Design the driving pulley for a mower's alternator belt. It sits on the engine's vertical crankshaft, which is 25.4 mm in diameter with a 6.35 mm key and runs at 3,000 rpm. Heights are from the belt's mid-plane.

The shaft's shoulder is 23 mm above. The blade hub, 50 mm across, meets the pulley 11 mm below. One bolt at the shaft's end clamps hub and pulley against the shoulder, so the pulley passes on that clamp force. The belt is an XPA wedge belt, 12.7 mm wide and 10 mm high. The alternator's pulley has a 75 mm datum diameter and should turn at about 4,700 rpm, taking some 3 kW. There is free room to a radius of 100 mm. Dust gets in, but little water. We build 300 machines a year.

The speed ratio sets the diameter: 75 × 4,700 / 3,000 = 117.5, so the datum diameter is 118 mm. The belt then runs at 18.5 m/s and pulls only 3,000 / 18.5 = 162 N. The groove has a 34° angle, as the standard asks up to this diameter, and is 13.8 mm deep, so the belt never touches the bottom.

The clamp force decides the middle. A 50 mm hub, as wide as the blade hub, rises to the shaft's shoulder and makes the pulley 34 mm long. The load goes straight through it, while the rim stays 22 mm wide.

I turn it from a sawn disc of C45. At 300 a year that needs no pattern, and rim and bore come out true to each other. The bore is 25.43 mm, and the keyway is broached through.

The model, in build123d:

```python
"""Engine pulley."""

import math
from build123d import *

CRANK_D = 25.4
CRANK_KEY = 6.35
CRANK_SHOULDER = 9
HUB_D = 50
MOUNT_Z = 247
BELT_Z = 215
PULLEY_W = 22
PULLEY_D = 118
V_TOP = 12.7
V_PITCH = 2.8
V_ANGLE = 34
V_DEEP = 13.8


def rounded_face(corners, radii):
    """A flat polygon whose corners have these radii."""
    runs = []
    for before, p, after, r in zip(corners[-1:] + corners[:-1], corners, corners[1:] + corners[:1], radii):
        u, v = (before - p).normalized(), (after - p).normalized()
        half = math.radians(u.get_angle(v)) / 2
        runs.append((p + u * (r / math.tan(half)), p + (u + v).normalized() * (r / math.sin(half) - r), p + v * (r / math.tan(half))) if r else (p,))
    edges = []
    for run, following in zip(runs, runs[1:] + runs[:1]):
        if len(run) == 3:
            edges.append(Edge.make_three_point_arc(*run))
        if (following[0] - run[-1]).length > 1e-5:
            edges.append(Edge.make_line(run[-1], following[0]))
    return Face(Wire(edges))


def outline(*corners):
    """A sketch outline from corners (x, y) or (x, y, radius)."""
    return rounded_face([Vector(c[0], c[1]) for c in corners], [c[2] if len(c) > 2 else 0 for c in corners])


V_MOUTH = V_TOP / 2
V_FLOOR = V_MOUTH - V_DEEP * math.tan(math.radians(V_ANGLE / 2))
PULLEY_HUB_TOP = MOUNT_Z - CRANK_SHOULDER - BELT_Z
CRANK_BORE = CRANK_D + 0.03
CRANK_KEYWAY = CRANK_D / 2 + 3
pitch_d = PULLEY_D
bore = CRANK_BORE
hub = HUB_D
key = CRANK_KEY
key_to = CRANK_KEYWAY

rim, half = pitch_d / 2 + V_PITCH, PULLEY_W / 2
with BuildPart() as wheel:
    with BuildSketch(Plane.XZ):
        add(outline((bore / 2 + 0.5, -half), (rim, -half), (rim, -V_MOUTH), (rim - V_DEEP, -V_FLOOR),
                    (rim - V_DEEP, V_FLOOR), (rim, V_MOUTH), (rim, half), (hub / 2, half, 0.8),
                    (hub / 2, PULLEY_HUB_TOP), (bore / 2 + 0.5, PULLEY_HUB_TOP), (bore / 2, PULLEY_HUB_TOP - 0.5), (bore / 2, 0.5 - half)))
    revolve(axis=Axis.Z)
    Box(key_to, key, 4 * PULLEY_HUB_TOP, align=(Align.MIN, Align.CENTER, Align.CENTER), mode=Mode.SUBTRACT)

result = wheel.part
```
